In a desk model a frog picture jumps at a willow branch. This part carries the printed branch and is fixed to the rear face of a clear upright wall, so that it shows through. The origin is the wall's top right corner seen from the front, x right and z up.

- An M3 nut, 6.4 mm across corners, sits on that face at (-8, -8). Stay clear of it.
- The frog picture moves in a plane 4.3 mm behind the wall's rear face and may wobble 2 mm.
- At rest its top edge is at z = -20. At the top of the jump that edge slopes from z = +2.3 at x = +15 to z = +3.5 at x = +29.
- The frog must then reach behind the branch by at least 3 mm, so that it seems to touch it.
- Room: up to x = +45 and z = +30.
- It carries only its own weight, indoors. Make 60 a year.

The branch has to start on the wall, pass round a nut and hang out over the frog. An L does this: an upright trunk with a limb to the right, 48 × 27 mm in all and 15 mm wide in both parts.

With the trunk's foot at (-26.5, -14.5), about 15 × 14 mm of it lies on the wall for glue. The inner corner of the L passes round the nut, 0.3 mm from its side and at least 2 mm above it. The limb's underside is at z = -2.5 and its tip at x = 21.5, so the frog rises about 5 mm behind it.

White card of 0.5 mm takes print and is stiff enough for a limb that carries nothing. It leaves 3.8 mm to the frog's plane, more than the wobble. A laser cuts the outline without a die. The three free corners of the limb and trunk top are rounded to 6 mm.

The part in OpenSCAD (millimetres):

```openscad
// Branch card. An L that clears the upper right nut; its origin is the foot of the trunk.

$fn = 96;

CARD_T = 0.5;
CARD_R = 6;
BRANCH_W = 48;
BRANCH_H = 27;
BRANCH_LIMB = 15;

module rounded_rectangle(w, h, r) {
    hull()
        for (x = [r, w - r], y = [r, h - r])
            translate([x, y]) circle(r);
}

module outline() {
    // The trunk ends halfway up the limb and squares off its inner corner.
    square([BRANCH_LIMB, BRANCH_H - BRANCH_LIMB / 2]);
    translate([0, BRANCH_H - BRANCH_LIMB])
        rounded_rectangle(BRANCH_W, BRANCH_LIMB, CARD_R);
}

linear_extrude(height = CARD_T) outline();
```
